A cleated belt climbs a conveyor's incline and needs a smooth support under it. Two equal pieces, end to end, make that support; this is one of them. 600 a year.

Datum: the bend roller's axis at the incline's end; x along the incline, z square to it.
- The belt's underside runs at z = 40, level with the top of the roller, which has 40 mm radius.
- Side rails, 350 mm apart, begin at x = 80. Before that, only the roller and its mountings stand there.
- Cross members tie the rails at x = 220 and 680, with M6 screws 18 mm each side of those places, at z = 0. They are 347 mm long, which leaves 1.5 mm between each end and its rail.
- The twin piece meets this one at x = 910, turned end for end.
- Load: up to 25 kg in one batch anywhere, or 28 kg spread. The belt rubs dry.
- The belt must meet no cut edge at the joint, and neither piece may sink alone.

A folded channel of 1.5 mm galvanised sheet gives a smooth, dry running face, and its flanges stiffen it between the rails. Laser and press brake need no special tools.

The flanges are 22 mm deep over most of the length. At the two cross members they drop to 52 mm as tabs 60 mm wide, with 6.6 mm holes for the screws that are there anyway. The bed needs no other fixing at its sides.

The flanges stop at x = 80 with the rails. The flat top goes on alone, 341 mm wide, to x = 20, where its lower edge is 3.4 mm from the roller.

At the other end the sheet turns down in a lip 24 mm deep, with three holes 120 mm apart. Bolted to its twin's lip, it forms a rib across the middle of the incline. Both sheets then sink together, and the belt passes over two rounded bends.

The part in CadQuery (millimetres):

```python
"""Incline bed. Half of the incline. The lips of both halves make one rib, so that neither sinks alone and the belt meets no cut edge.
The origin is on the bend roller's axis, but the bed lies toward -x: the brief's x = 80 is x = -80 here."""

import cadquery as cq

INCLINE_RUN = 1820  # between the axes of the bend rollers at its two ends
HALF = 200  # middle to the outer face of a rail
RAIL_W = 25
INNER = HALF - RAIL_W
INCLINE_RAIL = (-1750, -80)
BED_T, BED_FLANGE, BED_RIM, BED_TAB, BED_CORNER, BED_GAP = 1.5, 52, 22, 60, 8, 20
SPLICE_LIP, SPLICE_DROP, SPLICE_PITCH, SPLICE_RELIEF = 24, 14, 120, 6  # the incline's two sheets are bolted together by lips
CROSS_PORTS = 36
INCLINE_CROSS = (-1600, -1140, -680, -220)
ROLLER_D = 80
ROLLER_R = ROLLER_D / 2
SIDES = (-1, 1)  # each way along x from a cross member's middle


def block(x0, x1, y0, y1, z0, z1):
    """A box by its faces."""
    return cq.Workplane("XY", origin=(x0, y0, z0)).box(x1 - x0, y1 - y0, z1 - z0, centered=False)


def cross_screws(places):
    return [(x + s * CROSS_PORTS / 2, 0) for x in places for s in SIDES]


def bed_tongue(t):
    """Half the width of a bed where it has no flanges."""
    return INNER - 3 * t


SPLICE_X, SPLICE_SCREWS = -INCLINE_RUN / 2, [(k * SPLICE_PITCH, ROLLER_R - SPLICE_DROP) for k in (-1, 0, 1)]
INCLINE_BED = (SPLICE_X + SPLICE_RELIEF, -BED_GAP)
INCLINE_SHEET = INCLINE_BED, (INCLINE_BED[0], INCLINE_RAIL[1]), INCLINE_CROSS[2:]


def between_tabs(flange_ends, cross):
    """The stretches of a bed's flange that are only a rim: its tabs go down to the cross members."""
    edges = [flange_ends[0] - BED_TAB, *[x + s * BED_TAB / 2 for x in cross for s in SIDES], flange_ends[1] + BED_TAB]
    return list(zip(edges[::2], edges[1::2]))


def bed(ends, flange_ends, cross, t=BED_T):
    """A channel between the rails."""
    low = ROLLER_R - BED_FLANGE
    hollow = block(*flange_ends, -INNER + t, INNER - t, low, ROLLER_R - t).edges("|X and >Z").fillet(t)
    sheet = (
        block(*flange_ends, -INNER, INNER, low, ROLLER_R)
        .edges("|X and >Z")
        .fillet(2 * t)
        .cut(hollow)
        .union(block(*ends, -bed_tongue(t), bed_tongue(t), ROLLER_R - t, ROLLER_R))
    )
    for x0, x1 in between_tabs(flange_ends, cross):
        window = block(x0, x1, -INNER, INNER, -BED_FLANGE, ROLLER_R - BED_RIM).edges("|Y").fillet(BED_CORNER)
        sheet = sheet.cut(window)
    screws = cq.Workplane("XZ").pushPoints(cross_screws(cross)).circle(6.6 / 2).extrude(INNER, both=True)
    return sheet.cut(screws)


# the lip, bent down from the end of the bed
tongue = bed_tongue(BED_T)
lip = (
    block(SPLICE_X, INCLINE_BED[0], -tongue, tongue, ROLLER_R - SPLICE_LIP, ROLLER_R)
    .edges("|Y and <X and >Z")
    .fillet(2 * BED_T)
    .cut(
        block(SPLICE_X + BED_T, INCLINE_BED[0], -tongue, tongue, ROLLER_R - SPLICE_LIP, ROLLER_R - BED_T)
        .edges("|Y and <X and >Z")
        .fillet(BED_T)
    )
)
splice_holes = (
    cq.Workplane("YZ", origin=(SPLICE_X, 0, 0))
    .pushPoints(SPLICE_SCREWS)
    .circle(6.6 / 2)
    .extrude(BED_T)
)

result = bed(*INCLINE_SHEET).union(lip).cut(splice_holes)
```
